Five of these carry a rolling stool, so 15,000 are needed a year. Taking the column's axis and the floor as datum, the leg starts at a 57 mm steel hub that stands between 124 and 174 mm high, and leaves it level at 152 mm through a cover opening 41 mm wide and 10.4 mm high above the leg's axis. Its outer end is centred 275 mm out and 89 mm up, sloping down by 25 degrees, and takes a castor cap's flat-oval plug, 36.9 x 16.9 mm, held by a 2.9 mm tapping screw from below, 23 mm from the end. Neighbouring legs stand at 72 degrees. The castor pushes up with 700 N, as far out as 297 mm, and must not yield the leg at 1.5 times that. The base is chromed, and mass matters.

Cap plug and cover opening suggest a flat-oval tube, and 40 x 20 x 1.5 mm leaves the plug 0.1 mm of play. Its section modulus is 890 mm³. At the hub, 700 N × 268 mm gives 211 MPa, and 316 at 1.5 times the load, against 355 for S355 steel. The weld seam will see more locally, which a load test has to settle.

From a short straight root the tube is rolled to one 460 mm radius through 25 degrees, then runs straight for 46 mm into the cap. A single large radius keeps the thin wall from buckling.

The root is coped to the hub. Five 40 mm tubes overlap there, so both sides are also mitred at 36 degrees, with 0.1 mm for the weld. A 3.2 mm hole in the underside passes the cap's screw. Chroming follows welding.

CAD program (OpenSCAD, mm):

```openscad
// Leg.

$fn = 96;
BEND_FN = 720;
HUB_FN = 192;
eps = 0.01;

BASE_R = 275;
LEG_Z = 152;
LEG_ANGLES = [for (k = [0:4]) -89 + 72 * k];
LEG_W = 40;
LEG_H = 20;
LEG_WALL = 1.5;
LEG_START = 22.5;
LEG_ROOT = 16;
LEG_BEND_R = 460;
LEG_DROP = 25;
HUB_D = 57;
WELD_GAP = 0.1;
MITRE = 180 / len(LEG_ANGLES);
SIN_DROP = sin(LEG_DROP);
COS_DROP = cos(LEG_DROP);
LEG_TAIL = (BASE_R - LEG_START - LEG_ROOT - LEG_BEND_R * SIN_DROP) / COS_DROP;
LEG_END_Z = LEG_Z - LEG_BEND_R * (1 - COS_DROP) - LEG_TAIL * SIN_DROP;
CAP_SCREW_AT = 23;
CAP_SCREW_HOLE = 3.2;
LEG_OUTSIDE = [LEG_W, LEG_H];  // width and height
LEG_BORE = [LEG_W - 2 * LEG_WALL, LEG_H - 2 * LEG_WALL];

// z runs up the leg, x to its top
module at_leg_end() {
    translate([BASE_R, 0, LEG_END_Z])
        rotate([0, LEG_DROP - 90, 0])
            children();
}

// width along y, height along x
module slot(size) {
    hull()
        for (side = [-1, 1])
            translate([0, side * (size[0] - size[1]) / 2])
                circle(d = size[1], $fn = 96);
}

module profile() {
    difference() {
        slot(LEG_OUTSIDE);
        slot(LEG_BORE);
    }
}

module tube() {
    // root
    translate([LEG_START, 0, LEG_Z])
        rotate([0, 90, 0])
            linear_extrude(height = LEG_ROOT + eps)
                profile();

    // bend
    translate([LEG_START + LEG_ROOT, 0, LEG_Z - LEG_BEND_R])
        rotate([0, -90, -90])
            rotate_extrude(angle = LEG_DROP, $fn = BEND_FN)
                translate([LEG_BEND_R, 0])
                    profile();

    // tail
    at_leg_end()
        linear_extrude(height = LEG_TAIL + eps)
            profile();
}

module hub() {
    cylinder(r = HUB_D / 2 + WELD_GAP, h = 2 * LEG_Z, $fn = HUB_FN);
}

// the leg's share of the circle, half a weld gap inside each mitre
tip = WELD_GAP / 2 / sin(MITRE);
reach = 2 * BASE_R;
spread = reach * tan(MITRE);

module sector() {
    linear_extrude(height = 2 * LEG_Z)
        polygon([[tip, 0], [tip + reach, -spread], [tip + reach, spread]]);
}

module cap_screw() {
    at_leg_end()
        translate([0, 0, CAP_SCREW_AT])
            rotate([0, -90, 0])
                cylinder(d = CAP_SCREW_HOLE, h = LEG_H);
}

module leg() {
    difference() {
        intersection() {
            tube();
            sector();
        }
        hub();
        cap_screw();
    }
}

leg();
```
